Please join a robot's wrist bracket to the 53 mm servo that continues in line with it. Heights run from your end face at the bracket, toward the servo.

- Bracket: 67 mm across, with a 53 mm spigot 3.2 high, whose end must carry the load. M4 screws on a 44 mm circle, at 30° and 60° in each quadrant, reach 6.8 past the spigot; slip hole at 180° for a 2.5 mm dowel pressed into your part.
- Servo: rear end at 16.5. Six M3 threads on a 47 mm circle begin at 38.7 and run 10.9 deep, the first at 30° from its own zero; 2.5 mm dowel at 120°. You may turn the servo about the axis.
- Behind the servo: a 40.5 mm board down to 15.6, plugs within 37.4 mm down to 6.8, and two 4.8 mm posts on a 34 mm circle, at its 120° and 240°, down to 7.6.

Peak moment 54 Nm. Indoors. 200 wanted yearly.

Two screw circles only 3 mm apart in diameter compete for the same metal. I turn the servo by 15°, so each M3 screw falls between M4 threads, with 1.1 mm between its counterbore and the nearest one. Unturned, holes would coincide.

The part is turned from thick 6061-T6 tube, drilled from both ends, milled for the flutes, tumbled and anodised black. A recess 53 mm across and 3 deep takes the bracket's spigot, whose end bears while the rims stay 0.2 mm apart. The M3 heads go in from that side and bear at 8.8 mm. Screws 40 mm long then engage 10.1 mm in the servo.

The bore is 37.6 mm, opening to 41.5 mm for the board. Two flutes, 6 mm across and 10 deep, clear the posts. Outside, the collar narrows from 64 to 53.8 mm through radii of 9 and 7 mm.

The part in CadQuery (millimetres):

```python
"""Wrist collar."""

import math
import cadquery as cq

PILOT = 1  # depth of the recess that centres a servo's rear or its output flange
SLIP = 0.04  # play of a pilot or a bonded seat, on the diameter
LEAD = 0.3  # lead-in chamfer
METRIC = {3: dict(pitch=0.5, clear=3.4, sink=6), 4: dict(pitch=0.7, clear=4.5, sink=7.5)}
HEAD_ROOM = 0.3  # a sunk head lies this far under the face


def spaced(count, first=0):
    return [first + k * 360 / count for k in range(count)]


PAIRED = [a + b for a in spaced(4) for b in (30, 60)]  # eight holes that leave the way free for a bracket's wall
POSTS = spaced(3)
DOWEL_HOLE = 3.6
DOWEL_TIGHT = -0.01
DOWEL_FREE = 0.02

# the medium servo's foot
MEDIUM_DOWEL = 2.5
FOOT_M, FOOT_R, FOOT_GRIP = 4, 22, 6.8

# the small servo's rear
SMALL_OD, SMALL_WALL, SMALL_ROOM = 53, 7, 41.5
SMALL_DOWEL, SMALL_DOWEL_AT = 2.5, 120
SMALL_POST, SMALL_LEGS = 17, POSTS[1:]  # legs: angles of the two posts behind the board
REAR_M, REAR_LENGTH, REAR_R, REAR_ANGLES = 3, 35, 23.5, spaced(6, 30)
REAR_SEAT = REAR_M + HEAD_ROOM - SMALL_WALL

BOSS_D = 53
BOSS_H = 3
BOARD_REBATE = 1.5  # behind a small servo, whose drive board stands out of its housing
LIP = 0.4  # rim of the recess that centres the servo in the collar
TUBE_D = 64
COLLAR, COLLAR_SHOULDER, COLLAR_NECK = 17.5, 8, 13.5  # flare behind the servo
COLLAR_BORE, COLLAR_ROOM, COLLAR_TWIST, COLLAR_SCREW_LENGTH = 37.6, 5, 15, 40
COLLAR_FLUTE, COLLAR_FLUTE_DEPTH = 6, 10  # room for the two posts behind the servo


def polar(r, angle):
    return r * math.cos(math.radians(angle)), r * math.sin(math.radians(angle))


def drills(d, depth, r, angles, z):
    """Cylinders on a circle, from z upwards, or downwards if depth is negative."""
    return (
        cq.Workplane("XY", origin=(0, 0, z))
        .pushPoints([polar(r, a) for a in angles])
        .circle(d / 2)
        .extrude(depth)
    )


def tap_depths(m, grip):
    """Depth of the full thread and of the core hole, for a screw that engages grip."""
    thread = round(grip + 1.5 * METRIC[m]["pitch"] + 0.05, 1)
    return thread, round(thread + 1.5 * METRIC[m]["pitch"] + 0.05, 1)


COLLAR_SEAT = COLLAR + REAR_SEAT + REAR_LENGTH - COLLAR_SCREW_LENGTH

r, top = SMALL_OD / 2, COLLAR - PILOT
half_section = (
    cq.Sketch()
    .polygon([
        (COLLAR_BORE / 2, BOSS_H),
        (BOSS_D / 2, BOSS_H),
        (BOSS_D / 2, LEAD),
        (BOSS_D / 2 + LEAD, 0),
        (TUBE_D / 2, 0),
        (TUBE_D / 2, COLLAR_SHOULDER),
        (r + LIP, COLLAR_NECK),
        (r + LIP, COLLAR),
        (r + SLIP / 2, COLLAR),
        (r + SLIP / 2, top),
        (SMALL_ROOM / 2, top),
        (SMALL_ROOM / 2, top - BOARD_REBATE),
        (COLLAR_BORE / 2, top - COLLAR_ROOM),
        (COLLAR_BORE / 2, BOSS_H),
    ])
    .vertices(cq.selectors.NearestToPointSelector((TUBE_D / 2, COLLAR_SHOULDER, 0)))
    .fillet(9)
    .reset()
    .vertices(cq.selectors.NearestToPointSelector((r + LIP, COLLAR_NECK, 0)))
    .fillet(7)
    .reset()
)
body = cq.Workplane("XZ").placeSketch(half_section).revolve(360, (0, 0, 0), (0, 1, 0))

# tapped holes and dowel hole for the medium servo
thread, core = tap_depths(FOOT_M, FOOT_GRIP)
body = (
    body
    .cut(drills(FOOT_M, thread, FOOT_R, PAIRED, BOSS_H))
    .cut(drills(FOOT_M - METRIC[FOOT_M]["pitch"], core, FOOT_R, PAIRED, BOSS_H))
    .cut(drills(MEDIUM_DOWEL + DOWEL_TIGHT, DOWEL_HOLE, FOOT_R, [180], BOSS_H))
)

# counterbored holes, dowel hole and flutes for the small servo
rear_angles = [a + COLLAR_TWIST for a in REAR_ANGLES]
leg_angles = [a + COLLAR_TWIST for a in SMALL_LEGS]
result = (
    body
    .cut(drills(METRIC[REAR_M]["sink"], COLLAR_SEAT, REAR_R, rear_angles, 0))
    .cut(drills(METRIC[REAR_M]["clear"], top, REAR_R, rear_angles, 0))
    .cut(drills(SMALL_DOWEL + DOWEL_FREE, -DOWEL_HOLE, REAR_R, [SMALL_DOWEL_AT + COLLAR_TWIST], top))
    .cut(drills(COLLAR_FLUTE, -COLLAR_FLUTE_DEPTH, SMALL_POST, leg_angles, top))
)
```
